The nose of our toy quadcopter needs a window that glows orange from a white lamp behind it, and that carries the lamp's board. Datum: the front edge of the round nose opening, on its axis; backward is positive, in mm.

The opening is a bore 17.2 across, formed half by each of two shells that close on it from above and below. Left and right of the bore, the shells' front wall has its inner face about 2 back. Two upright ribs, 0.7 thick, stand 10 to each side with their front edges 3.2 back. The lamp board is 14 x 4.6 and 0.8 thick, with 1.2 holes 11 apart, and its lamp faces forward.

A nose-first bump presses on the window with 8 N. It meets water, sun and knocks, and may stand up to 4 proud. Quantity: 100,000 a year.

A window that takes knocks and passes light points to polycarbonate, tinted orange and moulded against a polished cavity.

It is a shallow cap, 17 mm across with 1 mm walls, which leaves 0.1 a side in the bore. The face stands 2.9 proud, 1 of that as a dome, with a rounded edge. A skirt runs back to 3.2.

Two flat ears, 4 wide and 1 thick, reach out to 11 each side. They lie between the shells' front wall and the ribs, so closing the shells traps the lens without screws. The 8 N bump goes into the ribs: 4 N an ear, 1.5 mm outside the skirt, bends it at 6 / 0.67 = 9 MPa, far below what polycarbonate takes.

Inside, two stepped posts 11 apart hold the lamp board at 1.4, with over 3 mm in front of it for the lamp. Their 1.06 mm pins pass through its holes, ready for a drop of glue.

The model, in build123d:

```python
"""Nose lens."""

from build123d import *

LENS_WALL = 1
EYE_D, EYE_PROUD, EYE_DOME, EYE_SKIRT = 17, 1.9, 1, 3.2
EYE_EAR_REACH, EYE_EAR_W, EYE_LAMP = 11, 4, 1.4
LAMP_PIN_X = 5.5
LAMP_PIN_D = 1.2
LAMP_POST_D = 2.2
BOARD_T = 0.8
UP = (Align.CENTER, Align.CENTER, Align.MIN)


def lamp_posts(floor, top):
    """Two stepped pins that carry a lamp board."""
    with BuildPart() as pins:
        with Locations((-LAMP_PIN_X, 0, floor), (LAMP_PIN_X, 0, floor)):
            Cylinder(LAMP_POST_D / 2, top - floor, align=UP)
            Cylinder(LAMP_PIN_D / 2 - 0.07, top - floor + BOARD_T + 0.4, align=UP)
        chamfer(pins.edges().group_by(Axis.Z)[-1], 0.2)
    return pins.part


r = EYE_D / 2
with BuildPart() as lens:
    with BuildSketch(Plane.XZ):
        with BuildLine():
            outer, inner = (0, -EYE_PROUD - EYE_DOME), (0, LENS_WALL - EYE_PROUD - EYE_DOME)
            TangentArc(outer, (r - 0.1, -EYE_PROUD), tangent=(1, 0))
            Polyline((r - 0.1, -EYE_PROUD), (r, EYE_SKIRT), (r - LENS_WALL, EYE_SKIRT), corner := (r - 0.1 - LENS_WALL, LENS_WALL - EYE_PROUD - 0.25))
            TangentArc(inner, corner, tangent=(1, 0))
            Line(inner, outer)
        make_face()
    revolve(axis=Axis.Z)
    fillet(lens.edges().filter_by(GeomType.CIRCLE).filter_by_position(Axis.Z, -EYE_PROUD - 0.1, -EYE_PROUD + 0.1), 0.8)
    with BuildSketch(Plane.XY.offset(EYE_SKIRT)):
        Rectangle(2 * EYE_EAR_REACH, EYE_EAR_W)
        Circle(r - LENS_WALL / 2, mode=Mode.SUBTRACT)
    extrude(amount=-LENS_WALL)
    add(lamp_posts(-EYE_PROUD - 0.1, EYE_LAMP))

result = lens.part
```
